A drone's plastic spray tank, 33 kg when full, rests on four of these on a flat aluminium frame plate, and 1,200 are needed a year. The tank's flat underside is held 8 mm above the plate, and at each corner there is a clear area about 60 mm wide and 75 mm long between the frame's opening, a battery guide and some screw heads. The support must spread the load on a 3 mm polyethylene wall, damp vibration and stand up to sun, water and fertiliser.

A quarter of the full tank is about 81 N. Spread over a pad of 30 × 56 mm it presses on the plastic with only 0.05 MPa, so a thin polyethylene wall will not creep into a dent. Rubber with a modulus near 4 MPa then settles by about 0.1 mm, and the tank keeps its height.

EPDM is the choice among common rubbers because it lasts in sunlight and wet fertiliser. The pads are die-cut from 8 mm sheet, which is the gap to be filled, so no mould is needed. I round the upright corners to 5 mm, since a square corner is where a glued pad starts to peel.

The size leaves space all round for the screw heads and the guide, and for placing it by hand. It has no holes or lips: a plain block can be glued down either way up.

The model, in build123d:

```python
"""Tank pad."""

from build123d import *

TANK_PAD = (30, 56, 8)


def slab(xs, ys, zs, mode=Mode.ADD, radius=0):
    """A block between two x, two y and two z, with its upright edges rounded."""
    with BuildSketch(Plane.XY.offset(min(zs))) as plan:
        with Locations((sum(xs) / 2, sum(ys) / 2)):
            Rectangle(abs(xs[1] - xs[0]), abs(ys[1] - ys[0]))
        if radius:
            fillet(plan.vertices(), radius)
    extrude(plan.sketch, abs(zs[1] - zs[0]), mode=mode)


def span(half):
    return -half, half


with BuildPart() as piece:
    slab(span(TANK_PAD[0] / 2), span(TANK_PAD[1] / 2), (0, TANK_PAD[2]), radius=5)

result = piece.part
```
